A loose lid closes the top of a gas burner's crown, so that the flame comes out at the side. Two per hob, 8,000 a year.

Datum: the crown's axis and top face.
- The crown is 65.4 mm across at the top, with a 1.2 mm rounded edge, and barely wider below.
- Its 30 flame slots run from the top face down to 6 mm below it. At least the lower 2.5 mm must stay open.
- A spark electrode stands beside the crown: tip 6.5 mm below the top face, near side 36.7 mm from the axis. The spark must jump 3.8 mm to the crown, not to the lid.
- The lid must centre itself, lift off for cleaning without tools, and stay on by its weight.
- It reaches about 350 °C and meets spilled food and rain.

A flat disc would slide off, so the lid gets a short upright skirt that drops over the crown. Its inside is 66.6 mm across, which leaves about 0.6 mm all round, still enough after a coat of enamel.

The electrode limits the skirt's depth. At 3 mm the edge of a centred lid is about 4.0 mm from the tip, slightly further than the crown; pushed fully over, it comes to about 3.7 mm, so the spark is to be tested that way too. At 4 mm it would be only 3.1 mm away and would draw the spark. A 3 mm skirt also leaves the lower half of each flame slot open.

I blank and draw it from 1.5 mm DC01EK steel, which weighs about 50 g and needs no fastening. This is the grade made for enamelling; on plain DC01 the enamel may flake off. The inner bend radius of 1.5 mm clears the crown's rounded edge, so the lid lies flat on the top face. Vitreous enamel stands the heat, and food and rain don't attack it.

The part in CadQuery (millimetres):

```python
"""Medium cap."""

import cadquery as cq

BURNERS = {
    "Small": dict(crown=23, bore=14, screws=21, throat=4.5, seat=40, slots=20, jet=0.55, gate=4),
    "Medium": dict(crown=33, bore=17, screws=28, throat=5.5, seat=48, slots=30, jet=0.65, gate=4),
    "Large": dict(crown=47, bore=22, screws=38, throat=7.5, seat=62, slots=42, jet=0.9, gate=6),
    "Wok": dict(crown=61, bore=22, screws=54, throat=8.5, seat=80, slots=54, jet=0.95, gate=9),
}
CAP_T = 1.5
CAP_PLAY = 0.3
CAP_BEND = 1.5
CAP_SKIRT = 3

radius = BURNERS["Medium"]["crown"]

lid = (
    cq.Workplane("XY", origin=(0, 0, -CAP_SKIRT))
    .circle(radius + CAP_PLAY + CAP_T)
    .extrude(CAP_SKIRT + CAP_T)
    .faces(">Z")
    .edges()
    .fillet(CAP_BEND + CAP_T)
    .faces("<Z")
    .shell(-CAP_T)
)

result = lid
```
